The wrist shaft joins a gearmotor to a robot's hand. Distances run from the motor's mounting face along the axis.

- Motor shaft: 8 mm, with a flat, ending at 21 mm. Screw heads round it reach 7.2 mm.
- Two bearings, 25 × 37 × 7 mm, side by side from 28 to 42 mm, in a housing that ends at 42 mm.
- A fixed 4 mm stop pin at 11.5 mm points at the axis and ends 8.8 mm from it. The wrist must stop at 90° each way.
- Opposite the pin, a 6 mm hole at 15 mm gives access for a key.
- The palm's flat back, 61 × 96 mm, sits at 60 mm, with four M3 screws on a 30 mm circle that reach 7 mm in.

Torque is 1.2 N m, 3 N m peak; the hand bends the shaft with 3.5 N m. Indoors, in view. Twenty a year, two per robot.

Nearly everything here is round about one axis, so I turn it from 6061 bar and cut the bearing seat and the motor bore in one chucking. They must run true, because the motor has its own bearings.

The shaft starts at 9 mm, clear of the screw heads. The bearing seat is 25 mm and ends at a 28 mm shoulder that touches only the inner ring. Bending gives 3.5 N m / 1,534 mm³ = 2.3 MPa, so aluminium is ample. The end is a 42 mm disc, 16 mm thick, with room for four M3 threads 8 mm deep.

The stop needs no extra piece. Over the first 5 mm, rather more than half the shaft is left out: the flat face lies 2 mm beyond the axis, so the 4 mm pin meets it at exactly 90° each way.

An M4 set screw on the motor's flat carries the torque. At 3 N m it is the weak spot, to be tested.

The part in build123d (millimetres):

```python
"""Wrist shaft. z runs along the axis toward the hand, with the motor's mounting face at z = 196; the stop pin is on the +x side."""

import math
from build123d import *

LOW = (Align.CENTER, Align.CENTER, Align.MIN)
CUT = Mode.SUBTRACT
PITCH = {3: 0.5, 4: 0.7, 5: 0.8, 6: 1, 8: 1.25, 12: 1.75}
CORE = {3: 2.5, 4: 3.3, 5: 4.2, 6: 5, 8: 6.8, 12: 10.2}
LEAD = 0.5
TIGHT, SLIP = 0.01, -0.02  # on a shaft, for a press fit (m5) and a sliding one
FLANGE_X = 196
FLANGE_T = 4
CUFF_X = (FLANGE_X + FLANGE_T, 238)
WRIST_SHAFT_D = 8
WRIST_PIN = (4, 16)
WRIST_STEP = 5
WRIST_X = 205
WRIST_D = 42
WRIST_SET_X = 211
PALM_CIRCLE = 30
PALM_THREAD = 8
PALM_X = (256, 315)


def ring_of(d, count, start=0):
    return [(d / 2 * math.cos(a := math.radians(start + 360 * k / count)), d / 2 * math.sin(a)) for k in range(count)]


def seat(at, out):
    """A place whose z points along out."""
    return Plane(origin=at, z_dir=out).location


def block(x0, x1, y0, y1, z0, z1, mode=Mode.ADD):
    with Locations(((x0 + x1) / 2, (y0 + y1) / 2, (z0 + z1) / 2)):
        Box(abs(x1 - x0), abs(y1 - y0), abs(z1 - z0), mode=mode)


def peg(d, length, points, way, mode=Mode.ADD):
    with Locations(*[seat(p, way) for p in points]):
        Cylinder(d / 2, length, align=LOW, mode=mode)


def drill(d, depth, points, way):
    peg(d, depth, points, way, CUT)


def tap(size, depth, points, way):
    """A blind thread, drilled three pitches deeper."""
    drill(size, depth, points, way)
    drill(CORE[size], depth + 3 * PITCH[size], points, way)


def at_z(points, z):
    return [(x, y, z) for x, y in points]


def polygon(points, radius=0, plane=Plane.XY):
    """A sketch; radius rounds every corner, or is a list with one radius a corner."""
    with BuildSketch(plane) as sketch:
        Polygon(*(points if sum(a[0] * b[1] - b[0] * a[1] for a, b in zip(points, [*points[1:], points[0]])) > 0 else points[::-1]), align=None)
        for point, r in zip(points, radius if isinstance(radius, list) else [radius] * len(points)):
            if r:
                fillet(sketch.vertices().sort_by_distance((*point, 0))[0], r)
    return sketch.sketch


def turned(*lines, mode=Mode.ADD):
    """Revolves the (radius, z) points about z."""
    revolve(polygon([p for line in lines for p in line], plane=Plane.XZ), Axis.Z, mode=mode)


def steps(*lengths, start, inside=False):
    """The outline of (diameter, end) lengths from start, chamfered at both ends."""
    line, z, c = [], start, -LEAD if inside else LEAD
    for d, end in lengths:
        line, z = line + [(d / 2, z), (d / 2, end)], end
    (r0, z0), (r1, z1) = line[0], line[-1]
    return [(r0 - c, z0), (r0, z0 + LEAD), *line[1:-1], (r1, z1 - LEAD), (r1 - c, z1)]


def solid_of(line):
    return [(0, line[0][1]), *line, (0, line[-1][1])]


WRIST_LINE = steps((25 + SLIP, CUFF_X[1] - 14), (25 + TIGHT, CUFF_X[1]), (28, CUFF_X[1] + 2), (WRIST_D, PALM_X[0]), start=WRIST_X)
WRIST_BORE = steps((WRIST_SHAFT_D, FLANGE_X + 24), start=WRIST_X, inside=True)[:-2] + [(WRIST_SHAFT_D / 2, FLANGE_X + 24)]
PALM_SCREWS = ring_of(PALM_CIRCLE, 4)

with BuildPart() as shaft:
    turned(solid_of(WRIST_LINE))
    turned(solid_of(WRIST_BORE), mode=CUT)
    drill(4, 12.5, [(-12.5, 0, WRIST_SET_X)], (1, 0, 0))
    block(-WRIST_PIN[0] / 2, WRIST_D, -WRIST_D, WRIST_D, WRIST_X, WRIST_X + WRIST_STEP, CUT)
    tap(3, PALM_THREAD, at_z(PALM_SCREWS, PALM_X[0]), (0, 0, -1))

result = shaft.part
```
